- Turns the rotation of a lead screw into the stroke of a push rod, and works the limit switches.
- Datum: the nut's rear face on the screw axis; distances run forward, heights up.
- Screw: steel, Tr12 x 2, greased, about 111 rpm at full load.
- Rod: 25 mm outside, M20 x 1 inside for 18 mm, end face at 14 mm. It must not unscrew.
- Tube: 27.2 mm bore. Above the axis two ribs, 14.4 mm apart, at heights 11.6 to 13 mm, must keep the nut from turning.
- Switches: plunger tips at height 13 mm on the centre line, to be pressed 1.5 mm. At the rear limit the plunger stands at 3 mm, at the front limit at 11 mm.
- Stroke 200 mm between stops 235 mm apart, with at least 2 mm over at each end.
- Push 2,000 N, 3,000 N in a jam; torque 1.8 and 2.7 N m.
- 30,000 a year.

Nut and slide are one piece of acetal, which runs well on steel and on the tube. It is moulded with stock; then the bore's thread and the rod's thread are cut in one chucking, so that rod and screw run true.

The stops allow 31 mm; at 30 mm the nut has fourteen turns. Each bears on π x 11 x 1 = 35 mm², so 2,000 N makes 4.1 MPa.

The rod pushes on a 3 mm flange. Behind it an 18 mm sleeve with five ribs slides in the tube at 26.8 mm, without the bulk of a solid head.

A 14 mm lug runs between the tube's ribs with 0.2 mm on each side. It takes 1.8 / 0.0123 = 146 N, and a 1.8 mm web shares that between its two cheeks and the cam. The cam rises to 14.5 mm between 3 and 11 mm, which gives the 1.5 mm of press. Two cross holes take pins that lock the rod.

The model, in build123d:

```python
"""Drive nut. The origin is its rear face on the screw axis; Z runs forward and Y up."""

import math
from build123d import *

REAR_OVERRUN = 3
DRAFT = 0.7  # degrees, on moulded walls
PLUG_STOP_AT = 30
ROD_D = 25
ROD_AT = 47
ROD_THREAD = 20
LOCK_PIN_D = 2.5
LOCK_PIN_AT = 11
LOCK_HOLE = 5.05
LEAD = 2
FLANK = 15
GROOVE_TIP = 0.65
NUT_BORE, NUT_ROOT_D = 10, 12.5
NUT_AT = PLUG_STOP_AT + REAR_OVERRUN
NUT_D, NUT_LENGTH, NUT_HEAD = 26.8, 30, ROD_AT - NUT_AT
NUT_BODY_D, NUT_FLANGE, NUT_RIB, NUT_RIBS = 18, 3, 2.4, (0, 45, 90, 135, 180)  # the head is a thick sleeve with ribs, and a flange under the rod
LUG_WIDTH, LUG_TOP, CAM_WIDTH, CAM_FOOT, CAM_TOP, CAM_RAMP = 14, 13.4, 2.6, 12.7, 14.5, NUT_FLANGE
LUG_WEB = 1.8
NUT_CREST, NUT_WAIST = NUT_HEAD - CAM_RAMP, 19  # where the halves of its mould meet, outside and in the bore


def patch(u0, u1, v0, v1, radius=0.0):
    """A rectangle by its sides."""
    with BuildSketch() as area:
        with Locations(((u0 + u1) / 2, (v0 + v1) / 2)):
            if radius:
                RectangleRounded(u1 - u0, v1 - v0, radius)
            else:
                Rectangle(u1 - u0, v1 - v0)
    return area.sketch


def half_section(*points):
    """(r, z) points of a turned shape, in the plane XZ."""
    with BuildSketch(Plane.XZ) as section:
        Polygon(*points, align=None)
    return section.sketch


def thread_turn(bottom_r, open_r, tip, flank, lead):
    """One right-hand turn of a thread's groove, from +X at z = 0."""
    mouth = tip + 2 * abs(open_r - bottom_r) * math.tan(math.radians(flank))
    with BuildPart() as turn:
        with BuildSketch(Plane.XZ):
            Polygon((bottom_r, -tip / 2), (open_r, -mouth / 2), (open_r, mouth / 2), (bottom_r, tip / 2), align=None)
        with BuildLine():
            Helix(lead, lead, bottom_r)
        sweep(is_frenet=True)
    return turn.part


def lock_holes(z):  # drilled through rod and nut together, once they are screwed home
    r = LOCK_PIN_D / 2
    with BuildPart() as hole:
        revolve(half_section((0, 0), (r, 0), (r, -LOCK_HOLE), (0, -LOCK_HOLE - 0.6 * r)), Axis.Z)
    return [Pos(0, 0, z) * Rot(0, turn, 0) * Pos(0, 0, ROD_D / 2) * hole.part for turn in (90, -90)]


def nut_head():
    r, body, flange = NUT_D / 2, NUT_BODY_D / 2, NUT_HEAD - NUT_FLANGE
    crest = Plane.XY.offset(NUT_CREST)
    with BuildPart() as head:
        revolve(half_section((0, 0), (body - 0.15, 0), (body, flange), (r, flange), (r, NUT_HEAD), (0, NUT_HEAD)), Axis.Z)
        with BuildSketch(Plane.XY.offset(flange)):  # ribs that slide in the tube's bore
            with Locations(*[Rot(0, 0, -turn) for turn in NUT_RIBS]):
                Rectangle(r, NUT_RIB, align=(Align.MIN, Align.CENTER))
        extrude(amount=-flange, taper=DRAFT)
        revolve(half_section((0, 0), (r - 0.6, 0), (r - 0.13, 0.5), (r, NUT_CREST), (r - 0.05, NUT_HEAD - 0.5), (r - 0.45, NUT_HEAD), (0, NUT_HEAD)), Axis.Z, mode=Mode.INTERSECT)
        with BuildSketch(Plane.YZ):  # a flat keeps the gate off the tube's bore, and another lies under the switches' plungers
            Polygon((-r - 1, 0), (0.5 - r, 0), (0.4 - r, NUT_CREST), (0.46 - r, NUT_HEAD), (-r - 1, NUT_HEAD), align=None)
            Polygon((r + 1, 0), (r + 1, NUT_HEAD), (CAM_FOOT - 0.06, NUT_HEAD), (CAM_FOOT, NUT_CREST), (CAM_FOOT - 0.1, 0), align=None)
        extrude(amount=r, both=True, mode=Mode.SUBTRACT)
        with BuildSketch() as cheeks:  # the lug's two cheeks run between the tube's guide ribs
            add(patch(LUG_WIDTH / 2 - NUT_RIB, LUG_WIDTH / 2, body - 4.5, LUG_TOP, 0.5))
            mirror(about=Plane.YZ)
        extrude(crest * cheeks.sketch, 0.5 - NUT_CREST, taper=0.5)
        extrude(crest * cheeks.sketch, CAM_RAMP, taper=4)
        web = patch((NUT_RIB - LUG_WIDTH) / 2, (LUG_WIDTH - NUT_RIB) / 2, CAM_FOOT - LUG_WEB, CAM_FOOT)  # ties both cheeks to the cam, so that all three take the screw's torque
        extrude(crest * web, 0.5 - NUT_CREST, taper=0.5)
        with BuildPart():  # cam for the limit switches
            with BuildSketch(Plane.YZ):
                Polygon((body - 1, 0), (CAM_FOOT, 0), (CAM_TOP, CAM_RAMP), (CAM_TOP, NUT_CREST), (CAM_FOOT, NUT_HEAD), (body - 1, NUT_HEAD), align=None)
            extrude(amount=CAM_WIDTH / 2, both=True)
            with BuildSketch(Plane.XZ):
                Polygon((0, 0), (CAM_WIDTH / 2 - 0.12, 0), (CAM_WIDTH / 2, NUT_CREST), (CAM_WIDTH / 2 - 0.06, NUT_HEAD), (0, NUT_HEAD), align=None)
                mirror(about=Plane.YZ)
            extrude(amount=-CAM_TOP, mode=Mode.INTERSECT)
    return head.part


def nut_bore(stock=0.0):  # countersunk at both ends of the thread
    bore, mouth = NUT_BORE / 2, NUT_ROOT_D / 2 + 0.15
    with BuildPart() as hole:
        revolve(half_section((0, 0), (mouth, 0), (bore, 1), (bore - stock, NUT_WAIST), (bore, NUT_LENGTH - 1), (mouth, NUT_LENGTH), (0, NUT_LENGTH)), Axis.Z)
    return hole.part


groove = thread_turn(NUT_ROOT_D / 2, NUT_BORE / 2 - 0.2, GROOVE_TIP, FLANK, LEAD)
thread, relief = ROD_THREAD / 2, NUT_HEAD + 2
with BuildPart() as nut:
    add(nut_head())
    revolve(half_section((0, NUT_HEAD), (thread - 0.8, NUT_HEAD), (thread - 0.8, relief), (thread, relief), (thread, NUT_LENGTH - 0.8), (thread - 0.8, NUT_LENGTH), (0, NUT_LENGTH)), Axis.Z)
    add(nut_bore(), mode=Mode.SUBTRACT)
    with Locations(*[(0, 0, k * LEAD) for k in range(-2, NUT_LENGTH // LEAD + 1)]):
        add(groove, mode=Mode.SUBTRACT)
    add(lock_holes(NUT_HEAD + LOCK_PIN_AT), mode=Mode.SUBTRACT)

result = nut.part
```
